Inside a robot's plastic control box, two motor drivers and a circuit board need a common base that can be fitted out on the bench. Coordinates are from the middle of the box's floor.

- The floor is 244 (x) by 144 (y) inside. The base is lowered on to it through the box's mouth, which is 238 by 138. Socket nuts take up the side below x -70.5.
- M5 screws hold the base to the floor at x -62 and 76, y ±44.
- Drivers, each 110 x 52 with a flat metal underside, lie at y ±31. Their M4 points are at (-50, -52), (50, -10), (-50, 10) and (50, 52).
- The board stands above them on six M3 supports at x -42 and 28, y -62, 0 and 62.
- The drivers give off up to 12 W, which the base must spread.
- Nothing may turn loose when a nut or screw is undone from above.
- 300 a year.

The base is a flat plate of 2 mm 5052, laser cut and deburred. Aluminium is chosen for the heat: the drivers touch it over 114 cm2, and it spreads their 12 W over 212 cm2.

It measures 156 x 136 with R3 corners and is centred at x 8, because the sockets occupy one side. Its left edge at x -70 just clears their nuts.

The fasteners for drivers and board are pressed in from below, so they can't turn when something is undone from above: studs in four 4.0 holes for the drivers, and standoffs in six 4.2 holes for the board. 2 mm of sheet is enough to hold them. But standoffs of this size need about 6 mm from their middles to the plate's edge, or the edge bulges and their grip suffers. The four outer ones stand at y ±62, so the plate is 136 wide: 134 would leave them only 5 mm. It still passes the 138 mouth with 1 mm on each side. Four 5.5 holes take the M5 screws to the floor. There are no folds, so the plate lies flat on the box and the drivers lie flat on the plate.

The part in CadQuery (millimetres):

```python
"""Chassis. Carries the drivers and the board, and spreads the drivers' heat."""

import cadquery as cq

SKIN_T = 2
CLEAR = {3: 3.2, 4: 4.5, 5: 5.5, 6: 6.6, 8: 9, 10: 11, 12: 13}
CHASSIS_L, CHASSIS_W, CHASSIS_X, BOX_BOLTS = 156, 136, 8, [(x, y) for x in (-62, 76) for y in (-44, 44)]  # the width leaves the outer standoffs 6 to the edge
DRIVERS_Y = (-31, 31)
DRIVER_EARS = [(-50, -21), (50, 21)]
BOARD_X = -7
BOARD_HOLES = [(x, y) for x in (-35, 35) for y in (-62, 0, 62)]
STANDOFFS = [(BOARD_X + x, y) for x, y in BOARD_HOLES]
DRIVER_STUDS = [(x, middle + y) for middle in DRIVERS_Y for x, y in DRIVER_EARS]

chassis = (
    cq.Workplane("XY")
    .center(CHASSIS_X, 0)
    .rect(CHASSIS_L, CHASSIS_W)
    .extrude(SKIN_T)
    .edges("|Z")
    .fillet(3)
)
for centres, d in ((BOX_BOLTS, CLEAR[5]), (STANDOFFS, 4.2), (DRIVER_STUDS, 4)):
    chassis = chassis.cut(cq.Workplane("XY").pushPoints(centres).circle(d / 2).extrude(SKIN_T))

result = chassis
```
